A fruit-picking gripper closes a blade against this jaw, which must back the cut and hold the stalk below it. Coordinates start at the tool face's centre, with x forward, z up and the jaws shut. The jaw bolts to a slider lug 5 mm thick at z = −10.6, whose outer face lies at y = −7.5 and which ends at x = 139, with M3 threads at x = 126 and 134; the gripper's body ends at x = 120. The blade's edge arrives at y = −6, z = 12, from x = 194 to 218, and must land on a replaceable polyurethane strip, 29 × 5 × 2.5 mm. Under it, from z = 0.5 to 11, a ribbed plate with ribs 1.5 mm apart presses the stalk. The cut's force is 130 N near x = 203, sap and water get everywhere, and 100 jaws are needed a year.

Stalk and blade both meet one plane, so the inner face is straight at y = −6 from root to tip. The finger is milled from 7075-T6 and anodised. Its height falls from 30 mm at the root to 15 mm at the tip. At the outer screw hole, where the section's modulus is about 204 mm³, the cut gives 130 × 69 / 204 = 44 MPa.

The strip sits in a groove 4.8 mm wide and 2.5 mm deep. It is squeezed by 0.1 mm a side, which holds it without glue, so a worn strip can be pulled out. The groove spans z = 9.2 to 14.0, and the strip backs the edge by at least 2 mm above and below.

Lower down, five slits 1 mm wide and 0.5 mm deep, 1.5 mm apart, grip the stalk against the plate's ribs. One slitting saw cuts both slits and groove, the groove in five passes. At the root a groove 1.5 mm deep fits over the lug and keeps the finger from turning on its two M3 screws.

The model, in CadQuery:

```python
"""Anvil finger."""

import cadquery as cq

GRIP_WIDTH = 60
RACK_Z = 10.6
STEM = 5
LUG_END = 139
LUG_Y = 7.5
FINGER_SCREW_X = (126, 134)
FINGER_START, FINGER_TIP, FINGER_TOP, ROOT_Y, JAW_Y = 120.5, 220, 15, (6, 13), 12
ANVIL_Y = -ROOT_Y[0]
FINGER_PLAN = [(FINGER_START, -ROOT_Y[1]), (146, -ROOT_Y[1], 20), (174, -JAW_Y, 20), (FINGER_TIP, -JAW_Y, 3), (FINGER_TIP, ANVIL_Y), (FINGER_START, ANVIL_Y)]
FINGER_SIDE = [(FINGER_START, -FINGER_TOP), (138, -FINGER_TOP, 20), (180, 0, 20), (FINGER_TIP, 0, 4), (FINGER_TIP, FINGER_TOP), (FINGER_START, FINGER_TOP)]
STRIP_X, STRIP_Z, STRIP_HEIGHT, STRIP_DEPTH, STRIP_GRIP = 191, 11.6, 5, 2.5, 0.1  # the anvil strip's inner end and middle, its section, and its squeeze a side
JAW_SAW_R, JAW_SAW = 10, 1
STRIP_CUT = (STRIP_Z - STRIP_HEIGHT / 2 + STRIP_GRIP, STRIP_HEIGHT - 2 * STRIP_GRIP, STRIP_DEPTH)  # start, height, depth
JAW_CUTS = [STRIP_CUT] + [(1.5 * k + 0.8, JAW_SAW, 0.5) for k in range(5)]  # the strip's groove and the serrations
CLEAR = {3: 3.4}
SUNK = 2.24  # ISO 10642 head, in diameters


def outline(points):
    """A sketch through corners (u, v); a third number rounds the corner."""
    corners = [p[:2] for p in points]
    sketch = cq.Sketch().polygon(corners + corners[:1])
    for u, v, radius in (p for p in points if len(p) == 3):
        sketch = sketch.vertices(cq.selectors.NearestToPointSelector((u, v, 0))).fillet(radius).reset()
    return sketch


def finger_blank():
    plan = (
        cq.Workplane("XY")
        .workplane(offset=-FINGER_TOP)
        .placeSketch(outline(FINGER_PLAN))
        .extrude(2 * FINGER_TOP)
    )
    side = cq.Workplane("XZ").placeSketch(outline(FINGER_SIDE)).extrude(GRIP_WIDTH)
    groove_start, groove_end = FINGER_START - 5, LUG_END + 3
    lug_groove = (
        cq.Workplane("XZ")
        .center((groove_start + groove_end) / 2, -RACK_Z)
        .rect(groove_end - groove_start, STEM + 0.06)
        .extrude(LUG_Y)
        .edges("|Y")
        .fillet(2.2)
    )
    blank = plan.intersect(side).cut(lug_groove)
    return (
        blank.copyWorkplane(cq.Workplane("XZ", origin=(0, -ROOT_Y[1], 0)))
        .pushPoints([(x, -RACK_Z) for x in FINGER_SCREW_X])
        .cskHole(CLEAR[3], SUNK * 3, 90)
    )


def saw_cut(z, height, depth):
    """The sweep of a slitting saw along the anvil's face, running out past the tip."""
    return (
        cq.Workplane("XY", origin=(FINGER_TIP, ANVIL_Y + JAW_SAW_R - depth, z))
        .slot2D(2 * (FINGER_TIP - STRIP_X) + 2 * JAW_SAW_R, 2 * JAW_SAW_R)
        .extrude(height)
    )


piece = finger_blank()
for z, height, depth in JAW_CUTS:
    piece = piece.cut(saw_cut(z, height, depth))

result = piece
```
